- The pin of the ankle and elbow joints of a lifting exoskeleton. Twenty a year.
- Datum: middle of the joint, z along the pin.
- It passes a tongue of 20 bore, 34 wide, a steel preload ring 2.5 thick on each side of it, and two taper roller bearings of 20 bore, 15 wide. It must clamp their inner rings between their outer faces, at z = ±34.5. Those rings are 27 across.
- At the +z end it carries an aluminium post, 10 diameter and 22.5 long, with a magnet in its tip. The tip must stand at z = 45.5, and steel must stay 3 mm or more below the 3 mm magnet.
- At the −z end a closed cap leaves a room 29.8 across, to z = −45.5.
- Load: 8.8 kN across the pin from the tongue, shared by the bearings, whose load centres are 62 apart.
- Greased inside.

Bending decides the material. Each bearing takes 4.4 kN, 31 mm from the middle. The tongue spreads its load over 34 mm, so each half of that load acts 8.5 mm from the middle, where the bending peaks: 4.4 × (31 − 8.5) = 99 N·m. With a 10 mm bore the pin has 736 mm³ of section modulus, so it sees 135 MPa. That is easy for quenched and tempered 42CrMo4, so the pin can be hollow.

It is turned from bar. A head 25 across and 4 thick bears on one inner ring. At the other end an M16 × 1.5 thread takes a thin nut 8 high, and the pin ends at z = −44.5, inside the cap. The nut alone is too small for the inner ring: its face is 22.5 across and the ring's bore, with its chamfer, at least 21.2, so it would bear on a rim 0.65 wide or less. So a hardened steel washer of 17 bore, 27 across and 2 thick goes under it, which is asked of the joint's designer. The cap leaves 1.4 round the washer. Over the thread's relief, 13.6 across, it could drop 1.7 and keep the cap off, so the relief lies inside the inner ring. The washer then hangs on the thread itself, drops only about 0.5 and bears on a rim of about 2.4 at its narrowest, or less if the ring's chamfer is larger. The journal still carries 11.5 of that ring's 15. The nut then ends flush with the pin, 1 short of the cap, and holds on 6.8 of thread. The journal is 19.98, so it slides through ring and tongue.

The magnet's post sits 15.5 deep in the head. Its tip then stands at 45.5, and the steel ends 4 below the magnet. The bore from the nut's end is 62 deep and stops 5.5 short of that seat. Two flats on the head, 19 apart, let a spanner hold it while the nut is tightened.

The part in CadQuery (millimetres):

```python
"""Pivot pin 20."""

import cadquery as cq

SMALL = dict(pin=20, ring=27, nut=16, nut_high=8)  # taper roller bearing 32004 X, 27 kN static: ankle, elbow
SEAT_FLOOR, TAPER_WIDE, PIN_HEAD, PIN_HOLLOW = 19.5, 15, 4, 62  # each pair stands back to back, its load centres 62 apart
CONE_FACE = SEAT_FLOOR + TAPER_WIDE
PIN_PLAY = 0.02
LEAD = 0.5
MAGNET_Z = 45.5
POST = dict(d=10, long=22.5)  # carries an encoder's magnet, clear of all steel

size = SMALL

r, t, head = (size["pin"] - PIN_PLAY) / 2, size["nut"] / 2, size["ring"] / 2 - 1
shoulder, top = 3 - CONE_FACE, CONE_FACE + PIN_HEAD  # the relief ends at the inner ring's face, so that the thread centres the nut's washer
end = -CONE_FACE - size["nut_high"] - 2

# profile in (radius, z)
pin = (
    cq.Workplane("XZ")
    .polyline([
        (0, end), (t - 1.2, end), (t, end + 1.2), (t, shoulder - 3),
        (t - 1.2, shoulder - 3), (t - 1.2, shoulder), (r - LEAD, shoulder), (r, shoulder + LEAD),
        (r, CONE_FACE), (head, CONE_FACE), (head, top), (0, top),
    ])
    .close()
    .revolve(360, (0, 0, 0), (0, 1, 0))
)

post_hole = (
    cq.Workplane("XY", origin=(0, 0, top))
    .circle(POST["d"] / 2)
    .extrude(-(top + POST["long"] - MAGNET_Z))
)
hollow = (
    cq.Workplane("XY", origin=(0, 0, end))
    .circle((size["nut"] / 2 + 2) / 2)
    .extrude(PIN_HOLLOW)
)

# spanner flats
flat = head - 3
flats = (
    cq.Workplane("XY", origin=(0, 0, CONE_FACE + 1))
    .pushPoints([(k * (flat + 20) / 2, 0) for k in (-1, 1)])
    .rect(20 - flat, 40)
    .extrude(top - CONE_FACE - 1)
)

result = pin.cut(post_hole).cut(hollow).cut(flats)
```
